Between motor and gears of a chain hoist sits a slip clutch. This part takes the torque from the motor shaft to the clutch plate, round the parts in between.

Positions in mm from the front face of the motor's bearing, toward the clutch:
- Shaft: 25 mm, with an 8 x 7 x 20 key centred at 11 and a circlip at 22; it ends at 25. The bearing's inner ring is 40 across; its other parts must not be touched.
- Inside: a rod's end at 27, a cup 48 across from 31, a pressure ring 88 across from 47 to 52.
- Clutch plate: 90 across, from 55 to 59, with four lugs at 90°, 13.7 wide, reaching 99 across. Wear moves it up to 1 forward.
- Housing round it: 55 across up to 4, 61 up to 15, then 104.
- The motor is pushed on last, with this part on its shaft, and the lugs can't be seen.
- The clutch slips at 33.3 N m; up to 200 starts an hour. 3,000 a year.

The torque has to get from a 25 mm shaft to lugs at 99 mm, past a cup and a ring that lie between. That makes the part a cup itself, open toward the clutch.

I forge it from C45 and turn it. From solid bar, 479 cm³ would be cut down to about 101.

The hub is 42 mm across and 22 long, with a keyway. Its end tapers to 38 mm, so it touches only the bearing's inner ring. The 5 mm floor begins at 17, which is 2 mm clear of the housing's step. The wall, 100 outside and 91 inside, clears the housing by 2 mm and the ring by 1.5.

Four slots of 14 mm, from 51 to the rim at 61, take the lugs with 0.15 mm a side. The plate can still follow its wear. The last 1.5 mm of each slot flares, so the lugs find their way in unseen.

At slip the lugs press with 33.3 / 0.0475 = 700 N in all. That is little, but every start knocks on the flanks, so they are induction-hardened.

The model, in OpenSCAD:

```openscad
// Clutch drum.

$fn = 180;

eps = 0.01;

CLUTCH_LUG = 14;
DRUM_D = 100;
DRUM_L = 61;
DRUM_BORE = 25;
DRUM_BACK = 17;
DRUM_FLOOR = 22;
DRUM_SLOT = 51;
DRUM_LEAD = 1.5;

DRUM_KEY = [8, 7, 20, 4];

HUB_D = 42;
HUB_FILLET = 1.5;
CAVITY_D = 91;
CAVITY_FILLET = 2;

function keyway_floor(d, key) = d / 2 + key[1] - key[3] + 0.3;

function arc(centre, r, from, to, steps = 16) =
    [for (i = [0 : steps])
        let (a = from + (to - from) * i / steps)
        centre + r * [cos(a), sin(a)]];

// A hub's bore with lead-ins and a DIN 6885 keyway on its +x side.
module keyed_bore(d, key, z0, z1, lead = 0.5) {
    rotate_extrude()
        polygon([
            [0, z0 - eps],
            [d / 2 + lead, z0 - eps],
            [d / 2 + lead, z0],
            [d / 2, z0 + lead],
            [d / 2, z1 - lead],
            [d / 2 + lead, z1],
            [d / 2 + lead, z1 + eps],
            [0, z1 + eps]
        ]);
    translate([0, -key[0] / 2, z0 - eps])
        cube([keyway_floor(d, key), key[0], z1 - z0 + 2 * eps]);
}

module drum_body() {
    rotate_extrude()
        polygon(concat(
            [[0, 0], [19, 0], [HUB_D / 2, 2]],
            arc([HUB_D / 2 + HUB_FILLET, DRUM_BACK - HUB_FILLET], HUB_FILLET, 180, 90),
            [
                [DRUM_D / 2 - 1, DRUM_BACK],
                [DRUM_D / 2, DRUM_BACK + 1],
                [DRUM_D / 2, DRUM_L - 0.5],
                [DRUM_D / 2 - 0.5, DRUM_L],
                [46, DRUM_L],
                [CAVITY_D / 2, DRUM_L - 1]
            ],
            arc([CAVITY_D / 2 - CAVITY_FILLET, DRUM_FLOOR + CAVITY_FILLET], CAVITY_FILLET, 0, -90),
            [[0, DRUM_FLOOR]]
        ));
}

// A slot right across the drum, its flanks opening out at the rim.
module lug_slot() {
    flank = [
        [CLUTCH_LUG / 2, DRUM_SLOT],
        [CLUTCH_LUG / 2, DRUM_L - DRUM_LEAD],
        [CLUTCH_LUG / 2 + DRUM_LEAD, DRUM_L],
        [CLUTCH_LUG / 2 + DRUM_LEAD, DRUM_L + eps]
    ];
    rotate([90, 0, 0])
        linear_extrude(2 * DRUM_D, center = true)
            polygon(concat(
                flank,
                [for (i = [len(flank) - 1 : -1 : 0]) [-flank[i][0], flank[i][1]]]
            ));
}

difference() {
    drum_body();
    for (a = [0, 90])
        rotate([0, 0, a])
            lug_slot();
    keyed_bore(DRUM_BORE, DRUM_KEY, 0, DRUM_FLOOR);
}
```
